For safety, a plug-in unit's steel box must be grounded before its phases touch the busway. Your part joins the box's back to the ground jaw.

Measure depths rearward from the back's outer face, heights from the ground busbar's centre. The back has a bare spot with two M6 nuts, at heights 20 and 36, reached from behind. The jaw is a pair of copper fingers, each 18 mm wide and 51 long, that grip the part from above and below. They have 4.1 mm holes 6 and 18 mm from their front ends, and lie flat for 24 mm. The phases' fingers reach 51.5 mm back; the ground fingers must reach 8 mm further.

The busbars start at depth 40. The strap carries current only in a fault, up to 10 kA until the fuses clear, but is pushed each time the unit is plugged on. Indoor use; 6,000 a year.

An L is enough: a foot flat on the back and a leg pointing at the busbar. I blank and pierce it from 18 x 3 mm ETP copper, bend it once on the brake with a 3 mm inner radius, and tin it so that the joint to the steel stays sound.

The lead comes from the leg. It ends 32.5 mm behind the back, and its rivet holes lie at 14.5 and 26.5 mm. The 51 mm fingers then start at 8.5 and reach 59.5 mm, 8 more than the phases' 51.5. The leg's end stays 7.5 mm short of the busbar.

The foot takes both screws, 16 mm apart. With one, a sideways knock on the jaw could swing the strap round.

In a fault the section beside a screw hole, (18 − 6.6) x 3 = 34 mm², carries 10,000 / 34 = 294 A/mm². That warms it by about 4 K each half cycle, which gives the fuses time.

The part in FreeCAD (millimetres):

```python
"""Ground strap.

x runs forward and y up from the switch's axis, which lies 50.2 mm in front of the back's outer face
and 25 mm above the ground busbar's centre; z = 0 is the middle of the strap's width.
"""

import FreeCAD as App
import Part
from FreeCAD import Vector

DEPTH = 118
T = 1.2
BACK = DEPTH - T
BAR_PITCH = 32
GROUND_Z = 422 - 3 * BAR_PITCH
GROUND_LEAD = 8
GROUND_BOLTS = (20, 36)
FINGER_Y = DEPTH + 0.5
FINGER_ROOT = 24
FINGER_RIVETS = (6, 18)
AXIS_Y, AXIS_Z = BACK - 49, 351
STRAP_W, STRAP_T = 18, 3


def bent(points, t, r):
    """Section of a strip whose middle runs through the three points, bent square to the inner radius r."""
    start, corner, end = [Vector(x, y, 0) for x, y in points]
    u = (start - corner).normalize()
    v = (end - corner).normalize()
    diagonal = (u + v).normalize()
    centre = corner + (u + v) * (r + t / 2)
    outer = r + t

    inner_start, inner_end = centre - v * r, centre - u * r
    outer_start, outer_end = centre - v * outer, centre - u * outer
    edges = [
        Part.LineSegment(start + v * (t / 2), inner_start).toShape(),
        Part.Arc(inner_start, centre - diagonal * r, inner_end).toShape(),
        Part.LineSegment(inner_end, end + u * (t / 2)).toShape(),
        Part.LineSegment(end + u * (t / 2), end - u * (t / 2)).toShape(),
        Part.LineSegment(end - u * (t / 2), outer_end).toShape(),
        Part.Arc(outer_end, centre - diagonal * outer, outer_start).toShape(),
        Part.LineSegment(outer_start, start - v * (t / 2)).toShape(),
        Part.LineSegment(start - v * (t / 2), start + v * (t / 2)).toShape(),
    ]
    return Part.Face(Part.Wire(edges))


def strap(points, bolts, root):
    """A bar that ends rearward between two fingers, whose front ends lie at x = root."""
    foot, bar = points[0][0], points[-1][1]
    section = bent([*points, (root - FINGER_ROOT, bar)], STRAP_T, STRAP_T)
    section.translate(Vector(0, 0, -STRAP_W / 2))
    part = section.extrude(Vector(0, 0, STRAP_W))
    holes = [
        Part.makeCylinder(6.6 / 2, 2 * STRAP_T, Vector(foot - STRAP_T, v, 0), Vector(1, 0, 0))
        for v in bolts
    ]
    holes += [
        Part.makeCylinder(4.1 / 2, 2 * STRAP_T, Vector(root - a, bar - STRAP_T, 0), Vector(0, 1, 0))
        for a in FINGER_RIVETS
    ]
    return part.cut(holes)


foot, bar = AXIS_Y - DEPTH - STRAP_T / 2, GROUND_Z - AXIS_Z

result = strap([(foot, bar + GROUND_BOLTS[-1] + 9), (foot, bar)], [bar + v for v in GROUND_BOLTS], AXIS_Y - FINGER_Y - GROUND_LEAD)
Part.show(result)
```
